- This part carries propane from a jet to a burner and mixes it with air on the way.
- The jet's axis is level, 52 mm below the underside of the fire pan. The burner's inlet is upright. Measured along the jet's axis, the part's mouth is 106 mm from the burner's axis.
- The jet's holder closes the mouth. Its 9 mm nose reaches 14 mm inside, and the 1.8 mm jet is at its tip.
- The burner's floor has a 20.6 mm hole, and its inside begins 2.6 mm above the pan's underside. The outlet must stand a few millimetres proud of that floor.
- A gas cylinder passes 31 mm below the jet's axis when it is changed.
- Gas comes at 2.74 kPa, for 9.7 kW. The upper end is hot and the whole part meets damp air.
- 20,000 a year.

The gas must turn from level to upright in little height. One bent tube does that without a joint: 20 mm outside with a 1 mm wall, in stainless 304 for the heat and damp. A cast body with a shaped throat would draw air better, but it needs its own tool.

The bend has a 30 mm centre-line radius. The outlet rises 60 mm from the jet's axis and ends 8 mm above the pan's underside, about 5 mm inside the burner. The tube reaches 10 mm below the jet's axis, so the cylinder passes with 21 mm to spare.

Since the mouth is closed, air enters by two 10 mm holes in the tube's sides, 18 mm from the mouth. The jet ends just past their near edge, so it pulls air from both. Their area is 157 mm². From there 53 mm of straight tube lets gas and air mix before the bend. The flame's colour and air supply are to be tested.

The part in OpenSCAD (millimetres):

```openscad
// Venturi. The origin is the middle of its mouth, on the jet's axis; x runs toward the burner's axis, y points up.

$fn = 192;

HEIGHT = 630;
TILE_T = 5;
BOARD_T = 6;
FRAME = 20;
BED = 1;
TUBE_WALL = 1;
UNDER = HEIGHT - TILE_T - BED - BOARD_T - FRAME;
VENTURI_D = 20;
VENTURI_Z = 546;
VENTURI_BEND = 30;
VENTURI_IN = 106;
VENTURI_TOP = 8;
AIR_D = 10;
AIR_AT = 18;

VENTURI_RUN = [VENTURI_IN, UNDER + VENTURI_TOP - VENTURI_Z];

eps = 0.01;

// Round bar that runs along +x, then turns toward +y; over lengthens both ends.
module bent_bar(d, run, r, over = 0) {
    translate([-over, 0, 0])
        rotate([0, 90, 0])
            cylinder(d = d, h = run[0] - r + over + eps);
    translate([run[0] - r, r, 0])
        rotate([0, 0, -90])
            rotate_extrude(angle = 90)
                translate([r, 0])
                    circle(d = d);
    translate([run[0], r - eps, 0])
        rotate([-90, 0, 0])
            cylinder(d = d, h = run[1] - r + over + eps);
}

// Round tube that runs along +x, then turns toward +y.
module elbow(d, thickness, run, r) {
    difference() {
        bent_bar(d, run, r);
        bent_bar(d - 2 * thickness, run, r, over = 1);
    }
}

module air_hole() {
    translate([AIR_AT, 0, 0])
        cylinder(d = AIR_D, h = 2 * VENTURI_D, center = true);
}

difference() {
    elbow(VENTURI_D, TUBE_WALL, VENTURI_RUN, VENTURI_BEND);
    air_hole();
}
```
